Each wiper lever carries one ball, on which a push rod's plastic socket swivels. This piece is that ball and its fixing.

- Lever: steel, 4 mm thick, 20 mm wide, with an 8 mm hole.
- Socket: made for a 12 mm ball whose centre is 10.5 mm from the lever's face. Its skirt, 16 mm across, ends 5 mm short of the centre and tilts by up to 4°.
- A rubber boot closes the joint. Its lip, 14.7 mm inside, presses on the lever's face round the stud.
- Sideways load at the ball: 1,420 N when a blade is frozen, in either direction.
- The ball runs in grease for 1 million wipes, and must not wear the plastic.
- 200,000 a year, two in each module.

The ball has to stand well off the lever, so bending decides the stem. An 8 mm stem has a section modulus of 50 mm³. At the lever's face 1,420 N × 10.5 mm gives 297 MPa, even if the collar carried nothing. Cold-headed 23MnB4 suits that, subject to a stall test.

The collar is 13.5 mm across and 2 mm thick. It spreads the bending over the lever, gives the riveting something to pull against and fits inside the boot's lip. It leaves 3.5 mm under the socket's skirt, enough for the tilt. Below it, an 8 mm shank fills the lever's hole and is upset to a head 11.5 mm across and 1.5 mm high.

The neck behind the ball is an undercut that can't leave a heading die, so it is turned, with 1 mm fillets at both ends. The ball's top is cut flat 1 mm short of its pole. Zinc plating keeps rust off.

The model, in CadQuery:

```python
"""Ball stud."""

import math

import cadquery as cq

RIVET_HEIGHT = 1.5
LEVER_T = 4
BALL_D, BALL_HEIGHT = 12, 10.5
SHANK_D, STUD_COLLAR_D, STUD_COLLAR = 8, 13.5, 2  # the neck is as thick as the shank
STUD_HEAD_OVER = 3.5

ball_r, neck_r = BALL_D / 2, SHANK_D / 2
top = BALL_HEIGHT + ball_r - 1
top_r = math.sqrt(ball_r**2 - (top - BALL_HEIGHT) ** 2)
neck_end = BALL_HEIGHT - math.sqrt(ball_r**2 - neck_r**2)

# Collar, neck and ball with a flat top
stud = (
    cq.Workplane("XZ")
    .moveTo(0, 0)
    .lineTo(STUD_COLLAR_D / 2, 0)
    .lineTo(STUD_COLLAR_D / 2, STUD_COLLAR)
    .lineTo(neck_r, STUD_COLLAR)
    .lineTo(neck_r, neck_end)
    .threePointArc((ball_r, BALL_HEIGHT), (top_r, top))
    .lineTo(0, top)
    .close()
    .revolve(360, (0, 0, 0), (0, 1, 0))
)

# Both ends of the neck
stud = stud.edges("%CIRCLE").edges(cq.selectors.RadiusNthSelector(1)).fillet(1)

# Shank, with its end upset to a head
shank = cq.Workplane("XY").circle(SHANK_D / 2).extrude(-LEVER_T)
head = (
    cq.Workplane("XY", origin=(0, 0, -LEVER_T))
    .circle((SHANK_D + STUD_HEAD_OVER) / 2)
    .extrude(-RIVET_HEIGHT)
)

result = stud.union(shank).union(head)
```
